At each end of a servo motor's stator the wire turns round twelve teeth, and something must keep it off the iron and in place. Two a motor, 60,000 a year. Datum is the stack's end face.

The teeth, one at 0°, are 4.2 mm wide and start at a 31.2 mm bore. Slot liners stand 2.5 mm above the stack, 4.26 mm apart across each tooth. The coils lie between radius 17.7 and 25.1 and rise to 4.1 mm inside and 5.9 mm outside. At the motor's front end the housing's bore is 55 mm, and the front shield's spigot ends 7.9 mm above the stack. At the rear end this part stands in the rear shield's pocket, which narrows from 54 mm at its mouth to 53.4 mm at 7.3 mm above the stack.

The 230 V winding needs a 2.5 mm path to iron, at up to 130 °C. The rotor, 30.3 mm across, is slid in past this part.

At one end a 52.6 mm round board lies 6.3 mm up. Notches in its edge, 4 mm wide to radius 25.3, at 60°, 180° and 300°, must fix its angle.

One moulding does all of this, in flame-retardant PBT with glass, which stands the heat and the pull of the wire. The same piece serves both ends.

A saddle 4.1 mm wide lies on each tooth, between the ends of the liners. It is 2.5 mm high, flush with them, so wire that crosses it keeps the full path to iron. Its edges are rounded to 0.6 mm for the wire, and it is cored from below to even out the walls.

Inside the coils each saddle rises into a post 4.4 mm high, just above the wire there. The post's inner top edge is chamfered by 1 mm to lead the rotor in.

Outside the coils runs a ring wall, 53 mm across and 0.95 mm thick. It is 6.3 mm high, so the board rests on it clear of the end turns. Three lugs, 3 mm wide and 1 mm high, stand up into the board's notches.

The part in build123d (millimetres):

```python
"""End insulator. Lies on the stack at z = 0, a saddle on each tooth between the ends of two liners.

Its wall and posts keep the end turns in, the posts' slopes lead the rotor in, and its lugs clock the connection board."""

import math
from build123d import *

PLASTIC_DRAFT = 1
STATOR_BORE = 31.2
TEETH = 12
TOOTH_W = 4.2
CREEPAGE = 2.5  # from the 230 V winding to earthed metal
COIL_FROM = 17.7
SADDLE_W, SADDLE_R, SADDLE_WALL = TOOTH_W - 0.1, 0.6, 1
POST_H, POST_LEAD_IN = 4.4, 1
END_WALL_D, END_WALL_T, END_WALL_H = 53, 0.95, 6.3
END_LUGS, END_LUG_ANGLE, END_LUG_W, END_LUG_H = 3, 60, 3, 1


def tan(degrees):
    return math.tan(math.radians(degrees))


def half_section(*points):
    """A section of (radius, z) points, to be revolved about Z."""
    with BuildSketch(Plane.XZ) as section:
        Polygon(*points, align=None)
    return section.sketch


def edges_at(part, z):
    return part.edges().filter_by(lambda e: abs(e.bounding_box().min.Z - z) < 1e-4 and abs(e.bounding_box().max.Z - z) < 1e-4)


r, bore_r, top = END_WALL_D / 2, STATOR_BORE / 2, END_WALL_H + END_LUG_H
wall_lean = top * tan(PLASTIC_DRAFT / 2)
with BuildPart() as saddle:
    with BuildSketch():
        with Locations((COIL_FROM - SADDLE_WALL, 0)):
            Rectangle(r - END_WALL_T / 2 - COIL_FROM + SADDLE_WALL, SADDLE_W, align=(Align.MIN, Align.CENTER))
    extrude(amount=CREEPAGE, taper=PLASTIC_DRAFT / 2)
    fillet(edges_at(saddle, CREEPAGE).filter_by(Axis.X), SADDLE_R)
    with BuildSketch():
        with Locations((bore_r, 0)):
            Rectangle(COIL_FROM - bore_r, SADDLE_W, align=(Align.MIN, Align.CENTER))
    extrude(amount=POST_H, taper=PLASTIC_DRAFT / 2)
    chamfer(edges_at(saddle, POST_H).sort_by(Axis.X)[0], POST_LEAD_IN)
    with BuildSketch():  # cored from below
        with Locations((COIL_FROM, 0)):
            RectangleRounded(r - END_WALL_T - SADDLE_WALL / 2 - COIL_FROM, SADDLE_W - 2 * SADDLE_WALL, SADDLE_R, align=(Align.MIN, Align.CENTER))
    extrude(amount=CREEPAGE - SADDLE_WALL, taper=PLASTIC_DRAFT, mode=Mode.SUBTRACT)
with BuildPart() as insulator:
    revolve(half_section((r - END_WALL_T, 0), (r, 0), (r - wall_lean, top), (r - END_WALL_T + wall_lean, top)), Axis.Z)
    with BuildSketch(Plane.XY.offset(END_WALL_H)):
        Circle(r + 1)
        with PolarLocations(r, END_LUGS, END_LUG_ANGLE):
            Rectangle(4 * END_WALL_T, END_LUG_W, mode=Mode.SUBTRACT)
    extrude(amount=END_LUG_H, mode=Mode.SUBTRACT)
    with PolarLocations(0, TEETH):
        add(saddle.part)

result = insulator.part
```
